- Purpose: middle reduction in the lift drive of a toy robot, between a fast pinion and a slip clutch.
- Runs on a fixed 2 mm steel pin. Two bosses, about 4.5 mm across, face each other 8.2 mm apart; distances below are from the first.
- Driven by a 10-tooth pinion, module 0.5, teeth shifted outward by 0.3 module, axis 14.5 mm away, with teeth from 4.9 to 8.6 mm.
- Drives the clutch's 40-tooth wheel, module 0.6, teeth shifted inward by 0.3 module, axis 15.9 mm away, with teeth from 0.4 to 4.0 mm. When the clutch slips, that wheel moves 0.7 mm toward the second boss, 1.2 mm at most, and must stay in mesh.
- Load: 0.13 N m at clutch slip. Up to 87 rpm.
- Greased and enclosed.
- Yearly need: 100,000.

At clutch slip the small toothing carries 130 / 3.9 = 33 N on 3.6 mm of width, about 47 MPa at the tooth roots. That is why this gear is moulded in glass-filled nylon.

The axes give 48 teeth for the input and 13 for the output. The 13-tooth part is 5 mm long, more than its mate is wide, because the clutch wheel slides along it by up to 1.2 mm. Its teeth are shifted outward for thicker roots.

The large wheel is 2.8 mm wide. A ring-shaped recess, 1.2 mm deep, thins its web to 1.6 mm. It leaves a hub of 8.6 mm, much wider than the boss it runs against. The injection point sits on the outer part of this hub, so its mark never rubs.

The 2.1 mm bore turns freely on the pin, and the total length of 7.8 mm leaves 0.2 mm at each end.

The part in build123d (millimetres):

```python
"""Idler gear. Z runs along the pin toward the second boss; the first boss's face is at Z = -10.1."""

import math
from build123d import *

def toward(start, length, angle):
    return start[0] + length * math.cos(math.radians(angle)), start[1] + length * math.sin(math.radians(angle))


RIB_DRAFT = 0.6
ORIGIN = (0, 0)
FINE = 0.5  # module
SHIFT, THINNING = 0.3, 0.1  # in modules: pinions are shifted out and wheels in
PIN = 2
LIFT_STAGES = [(FINE, 10, 48), (0.6, 13, 40), (0.8, 10, 30)]  # module, pinion, wheel
IDLER_Z = (-9.9, -4.9, -2.1)
IDLER_HUB = 8.6  # wider than the boss that it runs against, so that its gate lies free


def turned(profile, at=ORIGIN):
    """A solid of revolution about Z from (radius, z) corners; a third number rounds the corner."""
    face = Face(Wire.make_polygon([(p[0], 0, p[1]) for p in profile]))
    for p in profile:
        if len(p) > 2:
            face = face.fillet_2d(p[2], [face.vertices().sort_by_distance((p[0], 0, p[1]))[0]])
    return Pos(*at) * Solid.revolve(face, 360, Axis.Z)


def post(at, d, z0, z1, edge=0, draft=RIB_DRAFT):
    """A round boss or cored hole, d across at z0 and narrower at z1."""
    tip = d / 2 - abs(z1 - z0) * math.tan(math.radians(draft))
    return turned([(0, z0), (d / 2, z0), (tip, z1, edge) if edge else (tip, z1), (0, z1)], at)


def hole(at, d, z0, z1, lead=0, draft=0):
    """A parallel hole or peg. lead: a lead-in at the hole's mouth z0, or, if negative, on the peg's tip z1."""
    r, step = d / 2, math.copysign(abs(lead), z1 - z0)
    end = r - (abs(z1 - z0) - abs(lead)) * math.tan(math.radians(draft))
    side = [(r + lead, z0), (r, z0 + step), (end, z1)] if lead > 0 else [(r, z0), (end, z1 - step), (end + lead, z1)] if lead else [(r, z0), (end, z1)]
    return turned([(0, z0), *side, (0, z1)], at)


def join(*features):
    add(list(features), clean=False)


def cut(*features):
    add(list(features), mode=Mode.SUBTRACT, clean=False)


def teeth(module, count, z0, z1, shift=0):
    """Involute teeth, 20 degrees, the first on +X."""
    pitch = module * count / 2
    base, root, tip = pitch * math.cos(math.radians(20)), pitch - module * (1.25 - shift), pitch + module * (1 + shift - 0.15 * (shift > 0))

    def half(r):
        roll = math.acos(min(base / r, 1))
        thick = (math.pi / 2 + 2 * shift * math.tan(math.radians(20)) - THINNING) / count
        return math.degrees(thick + math.tan(math.radians(20)) - math.radians(20) - math.tan(roll) + roll)

    radii, edges = (root, (max(base, root) + pitch + module * shift) / 2 + 0.2 * module, tip), []
    for k in range(count):
        up, down = ([(*toward(ORIGIN, r, 360 * k / count + s * half(r)), z0) for r in radii] for s in (-1, 1))
        after = (*toward(ORIGIN, root, 360 * (k + 1) / count - half(root)), z0)
        edges += [Edge.make_three_point_arc(*up), Edge.make_line(up[2], down[2]), Edge.make_three_point_arc(*down[::-1]), Edge.make_line(down[0], after)]
    return Solid.extrude(Face(Wire(edges)), (0, 0, z1 - z0))


low, step, top = IDLER_Z
with BuildPart() as gear:
    join(teeth(FINE, LIFT_STAGES[0][2], step, top, -SHIFT), teeth(*LIFT_STAGES[1][:2], low, step, SHIFT))
    cut(hole(ORIGIN, PIN + 0.1, low, top, 0.3), post(ORIGIN, 19, top + 1, top - 1.2) - post(ORIGIN, IDLER_HUB, top - 2, top + 2))

result = gear.part
```
